A steel platter turns above an iron housing and needs steady drag, so that its load cannot run ahead of the drive. Six sprung rubbing pieces give it; this is one of them.

- Pocket in the housing: 8 mm bore, 28.5 mm deep, open at the top.
- The platter's flat underside runs 0.5 mm above the pocket's mouth.
- A spring, 7.5 mm across, stands on the pocket's floor. At 19 mm length it pushes with 149 N, and its rate is 30 N/mm.
- Rubbing speed: up to 120 mm/s, greased, in short strokes, about 2 million a year.
- The piece must slide freely, must not score the platter, and is the one to wear.
- Quantity: 1,800 a year.

Bronze rubs on greased steel without scoring it and wears first, so the plug is phosphor bronze, turned from bar.

Pocket and spring settle the length: 28.5 + 0.5 − 19 = 10 mm. Of that, 9.5 mm stays inside the bore, which keeps the plug from tipping under the drag. At 7.9 mm across it has 0.1 mm of play and slides freely.

The rubbing end has a 0.5 mm chamfer, so no sharp edge meets the platter. That leaves a face of 6.9 mm, and the pressure is 149 / 37.4 = 4 MPa. The other end is flat for the spring. Half a millimetre of wear costs 15 N, a tenth of the force, so the drag fades slowly. Life at this duty is still to be tested.

The part in FreeCAD (millimetres):

```python
"""Brake plug."""

import FreeCAD as App
import Part
from FreeCAD import Vector

LEAD = 0.5
PLUG_D = 7.9
PLUG_H = 10

plug = Part.makeCylinder(PLUG_D / 2, PLUG_H)
top_edges = [e for e in plug.Edges if abs(e.CenterOfMass.z - PLUG_H) < 1e-6]
plug = plug.makeChamfer(LEAD, top_edges)

result = plug
Part.show(result)
```
